A trolley's hand brake works through a wire in a sheath, and the sheath needs a firm end. Your part holds that end beside an upright steel post of 25 diameter. The wire runs parallel to the post, 34 from its axis. The sheath ends in a bought adjuster with an M6 thread and one lock nut, which must be settable with two small spanners.

A hard squeeze puts 230 N along the wire, all of it on your part. The part is fixed to the post for good and painted with it. It sticks out where people walk, so no sharp corners. 120 a year.

This is a flat arm of 6 mm mild steel, laser-cut and welded to the post. Its root is cut to the post's own 25 mm curve, so the weld has no gap to fill.

The adjuster screws straight into an M6 thread, 34 from the post's axis, and its lock nut sits against the plate. The arm is 14 wide and ends in a half circle round the thread, which leaves 4 mm of metal there and no corner to catch on.

The wire bends the arm at its root, about 24 mm from the thread: 230 x 24 / 84 = 66 MPa, well below what mild steel bears. A thinner plate would also leave the thread short.

The model, in CadQuery:

```python
"""Post lug."""

import cadquery as cq

TUBE_D = 25
LUG_REACH = 34
LUG_W = 14
LUG_T = 6

result = (
    cq.Workplane("XY")
    .center(LUG_REACH / 2, 0)
    .rect(LUG_REACH, LUG_W)
    .extrude(LUG_T)
    .union(cq.Workplane("XY").center(LUG_REACH, 0).circle(LUG_W / 2).extrude(LUG_T))
    .cut(cq.Workplane("XY").circle(TUBE_D / 2).extrude(LUG_T))
    .cut(cq.Workplane("XY").center(LUG_REACH, 0).circle(6 / 2).extrude(LUG_T))  # M6 for the adjuster
)
```
